Under a welding turntable, the turning drive needs a mounting plate that joins two parallel steel beams. The beams are 40 mm wide, with 226 mm between their inner faces, and the plate is welded on top of them. The reducer comes from below: its pilot is 190 mm, its flange 222 mm across, and twelve M8 screws on a 206 mm circle reach 15 mm beyond the flange. On top, two current brushes are held by four M6 screws, 131 mm to either side of the centre along the beams and 33 mm to either side across them. The drive peaks at 1,570 N m. The reducer must sit flat and square. 400 plates are wanted each year.

The twelve screws come up from below, so the plate is their nut. At 20 mm thick it holds all 15 mm of thread, nearly two diameters. At peak torque each screw has 1,570 / (12 × 0.103) = 1.27 kN to hold by friction, which a tight M8 does easily.

S235 plate is cut by laser to 296 mm square. It lies 35 mm onto each beam and leaves 5 mm of the beam's top for a fillet weld.

The weld heat will warp it, so precision comes afterwards. The centre hole is cut 4 mm small. Once the cradle is welded, a seat 224 mm across is faced 1 mm deep on the underside, and the 190 mm pilot is bored in the same setting, so that the two are square. The seat fits between the beams with 1 mm a side. The M8 and M6 holes are also drilled and tapped through after welding. Corners are rounded to 6 mm.

The model, in FreeCAD:

```python
"""Deck."""

import math
import FreeCAD as App
import Part
from FreeCAD import Vector

SKIM = 1  # is faced off a plate after welding, where a hub or a reducer bears on it
LEAD = 0.5  # lead-in chamfer


def polar(r, angle):
    return r * math.cos(math.radians(angle)), r * math.sin(math.radians(angle))


def ring(pcd, count):
    """The places on a bolt circle, half a step off the x axis."""
    return [polar(pcd / 2, 360 * (k + 0.5) / count) for k in range(count)]


# cycloidal reducer size 80, 153 to 1, 784 N m
CYCLO_80_OD = 222
CYCLO_80_PILOT = 190
CYCLO_80_CASE_PCD, CYCLO_80_CASE_COUNT, CYCLO_80_CASE_SCREW = 206, 12, 8
DECK, DECK_T = 296, 20

REDUCER_SCREWS = ring(CYCLO_80_CASE_PCD, CYCLO_80_CASE_COUNT)
BRUSH_SCREWS = [(131, -33), (131, 33)]
BRUSH_HOLES = [(way * x, y) for way in (1, -1) for x, y in BRUSH_SCREWS]


def round_bar(d, low, high, points):
    return [Part.makeCylinder(d / 2, high - low, Vector(x, y, low)) for x, y in points]


def reducer_seat():
    r = CYCLO_80_PILOT / 2
    return [
        # reducer seat
        Part.makeCylinder((CYCLO_80_OD + 2) / 2, SKIM),
        # reducer pilot
        Part.makeCylinder(r, DECK_T + LEAD),
        Part.makeCone(r + LEAD, r, LEAD, Vector(0, 0, SKIM)),
    ]


def deck_blank():
    """A square plate with rounded corners."""
    plate = Part.makeBox(DECK, DECK, DECK_T, Vector(-DECK / 2, -DECK / 2, 0))
    corners = [e for e in plate.Edges if e.BoundBox.ZLength > DECK_T / 2]
    return plate.makeFillet(6, corners)


cuts = round_bar(CYCLO_80_CASE_SCREW, 0, DECK_T, REDUCER_SCREWS)
cuts += round_bar(6, 0, DECK_T, BRUSH_HOLES)
cuts += reducer_seat()

part = deck_blank()
for cut in cuts:
    part = part.cut(cut)

result = part.removeSplitter()
Part.show(result)
```
